- A coloured window on top of a small quadcopter's arm. It glows from a lamp inside and hides the opening.
- Datum: the flat seat on the arm is z 0; x runs along the arm, with the rotor axis at x 0 and the body toward -x.
- The seat is 9.4 mm wide at x -23.5 and 12.2 mm at x -47. Stay inside it.
- The opening is a round-ended slot, 13 x 5 mm, centred at x -34, through a 0.9 mm skin.
- The lamp sits on a board 9.2 mm below the seat.
- It sees knocks in falls of 1 m, and no steady load.
- Nothing may show on the outside that holds it.
- 400,000 a year.

The panel must pass light, take knocks and show no fastening. Tinted polycarbonate is tough and clear enough, and glue on the seat holds it.

A raised rim on the underside, 12.8 x 4.8 mm, drops 0.5 mm into the 13 x 5 mm slot. It places the panel while the glue sets and stays within the 0.9 mm skin. The rim is hollow, so over the lamp the panel is at most 1.3 mm thick. That passes more light and avoids a thick lump that would sink.

The outline is 21 mm long and widens from 8.8 to 11 mm, following the seat with a narrow margin. A V-shaped notch marks the inner end. The top has a crease 1.8 mm high along the middle and falls to about 1 mm at the edges. It is gated at the outer end.

The model, in CadQuery:

```python
"""Arm panel."""

import math
import cadquery as cq

DRAFT = 0.6  # on bosses, ribs and bores
SLOPE = math.tan(math.radians(DRAFT))
PANEL, PANEL_EAVES, PANEL_CREASE = [(-25, 4.4), (-46, 5.5), (-42.5, 0)], 0.9, 1.8
PLAY = 0.2  # of moulded pegs, pilots and slots
PANEL_WINDOW_X, PANEL_WINDOW_L, PANEL_WINDOW_W = -34, 13, 5


def both_sides(points):
    """A closed outline from its half at +y."""
    return [*points, *[(x, -y) for x, y in reversed(points) if y]]


def lozenge(x, length, width, end, root):
    """A rib with round ends along an arm."""
    sections = []
    for z, g in ((end, 0), (root, SLOPE * abs(root - end))):
        outline = cq.Sketch().rect(length + 2 * g, width + 2 * g).vertices().fillet(width / 2 - 0.3 + g)
        sections.append(outline.moved(cq.Location(cq.Vector(x, 0, z))))
    return cq.Workplane("XY").placeSketch(*sections).loft(ruled=True)


def make_arm_panel():
    """The red lens on an arm's ridge, in the arm's frame with its seat on z = 0."""
    (x0, y0), (x1, y1), (notch, _) = PANEL
    top = [(x0 - 0.3, y0 - 0.2), (x1 + 0.5, y1 - 0.2), (notch + 0.3, 0)]
    roof = (
        cq.Workplane("YZ", origin=(x1 - 1, 0, 0))
        .polyline([
            (-y1 - 1, -1), (y1 + 1, -1), (y1 + 1, PANEL_EAVES - 0.1),
            (0, PANEL_CREASE), (-y1 - 1, PANEL_EAVES - 0.1),
        ])
        .close()
        .extrude(x0 - x1 + 2)
    )
    return (
        cq.Workplane("XY")
        .polyline(both_sides(PANEL)).close()
        .workplane(offset=PANEL_CREASE + 0.1)
        .polyline(both_sides(top)).close()
        .loft(ruled=True)
        .intersect(roof)
        .union(lozenge(PANEL_WINDOW_X, PANEL_WINDOW_L - PLAY, PANEL_WINDOW_W - PLAY, -0.5, 0.2))
        .cut(lozenge(PANEL_WINDOW_X, PANEL_WINDOW_L - 2.2, PANEL_WINDOW_W - 2.2, 0.5, -1))
    )


result = make_arm_panel()
```
